Drive wheel for an indoor transport vehicle: design the hub that joins tyre and gearbox.

The gearbox ends in an 80 mm steel flange. It has a 40 mm pilot, 8 mm long, and six M8 threads, 16 mm deep, on a 63 mm circle. The screws go in from the wheel's outer side. A polyurethane tyre, 200 mm outside, 50 mm wide and 7.5 mm thick, is moulded straight on to the hub's knurled and primed rim, starting level with the flange's face. Nothing may stand more than 70 mm out from that face.

The wheel carries up to 2.6 kN and transmits 150 N m at peak, at up to 120 rpm. The vehicle's total mass is limited. Quantity: 400 a year.

The tyre needs a round, stiff rim 185 mm across and 50 mm wide, centred on the gearbox pilot. Turning gives both in one chucking, and at 400 a year a casting tool isn't needed. I choose aluminium 6061-T6 for its mass.

A solid disc would weigh 3.6 kg. I dish it from the outer side and leave a 14 mm web against the flange, which removes about 2 kg. The dish also makes room for the screw heads inside the wheel's width. The rim is 9 mm thick at its open edge and 12 mm near the web, where a cone leads the load into the corner. On a smooth, bare rim the tyre could slip: 150 N m pulls along the rim with 150/0.0925 = 1622 N. So I have the rim knurled over its whole 50 mm width, at 1 mm pitch, and primed for polyurethane before moulding. The 185 mm are measured over the knurl; the model shows it as a plain cylinder, with a note at that diameter.

Six 9 mm holes take the M8 screws. At 150 N m each carries 150/0.0315/6 = 794 N across its axis, which clamping friction can hold. The 40 mm bore is chamfered to find the pilot.

The model, in OpenSCAD:

```openscad
// Wheel hub.

$fn = 240;
eps = 0.01;

CLEAR_M8 = 9;

WHEEL_W = 50;
HUB_D = 185;  // over the knurl: 1 mm pitch, whole width, then primed for polyurethane
HUB_WEB = 14;
HUB_PILOT = 40;
WHEEL_SCREWS_D = 63;
WHEEL_SCREWS_N = 6;

module bolt_circle(d, count, start = 0) {
    for (k = [0 : count - 1])
        rotate([0, 0, start + 360 * k / count])
            translate([d / 2, 0, 0])
                children();
}

// Half section (radius, z) of the hub.
module hub_section() {
    polygon([
        [HUB_D / 2, 0],
        [HUB_D / 2, WHEEL_W],
        [HUB_D / 2 - 9, WHEEL_W],
        [HUB_D / 2 - 12, HUB_WEB + 6],
        [HUB_D / 2 - 18, HUB_WEB],
        [HUB_PILOT / 2, HUB_WEB],
        [HUB_PILOT / 2, 1],
        [HUB_PILOT / 2 + 1, 0]
    ]);
}

module hub() {
    difference() {
        rotate_extrude()
            hub_section();
        bolt_circle(WHEEL_SCREWS_D, WHEEL_SCREWS_N)
            translate([0, 0, -eps])
                cylinder(d = CLEAR_M8, h = HUB_WEB + 2 * eps);
    }
}

hub();
```
